In a flat robot reducer, 2,000 a year, this fixed ring holds the output bearing and bolts to the robot. Depths run back from its front face. Forty crossed rollers, 3 x 2.8 mm, run on a 51 mm circle at 5.7 mm, laid in from a split inner ring; the worst load on one is 111 N. A 48 x 55 x 3 mm lip seal sits in front. At 10.5 mm a thin gear's brim bolts on behind, with a 54.99 mm lip that reaches forward to 8.9 mm and squeezes a 1 mm O-ring to 0.75 mm. Twelve M2.5 bolts pass through on a 60 mm circle. Four M2.5 screws on that circle hold the brim and enter 3.5 mm. The outside is 65 mm.

Everything is tight in the radius here. Between the 51 mm roller circle and the 60 mm bolt circle, the groove's bottom reaches 27.6 mm radius and the 2.9 mm holes begin at 28.55 mm, so 0.9 mm of steel remains. The raceway is therefore hardened only about 0.5 mm deep, and the steel round the holes stays tough.

The ring is turned from 100Cr6 tube in one piece, since the rollers enter from the inner ring. Raceway, seats and both faces are ground. The 90° groove has a 0.8 mm relief for the wheel.

Both ends are bored to 55 mm, for the seal in front and the lip behind. The front seat is 3.2 mm deep, which puts the seal 0.2 mm below the face. The rear one is 2.35 mm deep: 1.6 mm of lip and 0.75 mm for the O-ring. The four threads are 5 mm deep.

The model, in CadQuery:

```python
"""Hat outer ring."""

import math
import cadquery as cq

EDGE = 0.3  # lead-in on bores, spigots and outer edges
BREAK = 0.2  # on small edges
M25_D, M25_PITCH, M25_DEPTH, M25_DRILLED = 2.5, 0.45, 5, 6
ROLLER_D = 3
VEE = ROLLER_D / math.sqrt(2) + 0.005
VEE_RELIEF = 0.8  # run-out for the grinding wheel in the outer rings
RING_GAP = 0.3  # from the pitch circle to each ring
SEAL_SEAT = 3.2
CORD_ROOM = 0.75
HAT_D = 65  # outside of the ring, and of the brim behind it
HAT_SEAM = -10.5
HAT_BOLT_CIRCLE, HAT_BOLTS, HAT_BOLT_HOLE = 60, 12, 2.9  # for M2.5, ISO 273 medium
BRIM_SCREWS, BRIM_SCREW_ANGLE = 4, 60
HAT_SEAL_D = 55
HAT_RACE_D, HAT_RACE_Z = 51, -5.7
LIP_END = -8.9


def polar(radius, degrees):
    return radius * math.cos(math.radians(degrees)), radius * math.sin(math.radians(degrees))


def circle_of(diameter, count, start=0):
    return [polar(diameter / 2, start + 360 * k / count) for k in range(count)]


def between(count):
    """The start angle of a hole circle that has +X midway between two holes."""
    return 180 / count


HAT_BOLTS_AT = circle_of(HAT_BOLT_CIRCLE, HAT_BOLTS, between(HAT_BOLTS))
BRIM_SCREWS_AT = circle_of(HAT_BOLT_CIRCLE, BRIM_SCREWS, BRIM_SCREW_ANGLE)


def broken(corners):
    """Corners (r, z) with their edges broken: a third number chamfers the corner."""
    path = []
    for before, (r, z, *size), after in zip(corners[-1:] + corners[:-1], corners, corners[1:] + corners[:1]):
        if size:
            for other in (before, after):
                dr, dz = other[0] - r, other[1] - z
                step = size[0] / math.hypot(dr, dz)
                path.append((r + dr * step, z + dz * step))
        else:
            path.append((r, z))
    return path


def turned(corners):
    """The half section through the corners (r, z), revolved about Z."""
    return cq.Workplane("XZ").polyline(broken(corners)).close().revolve(360, (0, 0, 0), (0, 1, 0))


def vee():
    """The outer raceway's corners from back to front."""
    r, mouth, slot = HAT_RACE_D / 2, VEE - RING_GAP, VEE_RELIEF / 2
    back = [(RING_GAP, -mouth), (VEE - slot, -slot), (VEE, -slot)]
    return [(r + out, HAT_RACE_Z + z) for out, z in back + [(out, -z) for out, z in back[::-1]]]


def tapped_hole(d, pitch, depth, drilled):
    """The thread, and the core hole beyond it, from z = 0 up."""
    core = (d - pitch) / 2
    cone = core / math.tan(math.radians(70))
    return turned([(0, 0), (d / 2, 0), (d / 2, depth), (core, depth), (core, drilled), (0, drilled + cone)])


bore, seat = HAT_RACE_D / 2 + RING_GAP, LIP_END + CORD_ROOM
ring = turned([
    (HAT_SEAL_D / 2, 0, EDGE), (HAT_D / 2, 0, EDGE), (HAT_D / 2, HAT_SEAM, EDGE),
    (HAT_SEAL_D / 2, HAT_SEAM, EDGE), (HAT_SEAL_D / 2, seat), (bore, seat, BREAK),
    *vee(), (bore, -SEAL_SEAT, BREAK), (HAT_SEAL_D / 2, -SEAL_SEAT)])

ring = ring.cut(cq.Workplane("XY").pushPoints(HAT_BOLTS_AT).circle(HAT_BOLT_HOLE / 2).extrude(HAT_SEAM))

screw_hole = tapped_hole(M25_D, M25_PITCH, M25_DEPTH, M25_DRILLED)
for x, y in BRIM_SCREWS_AT:
    ring = ring.cut(screw_hole.translate((x, y, HAT_SEAM)))

result = ring
```
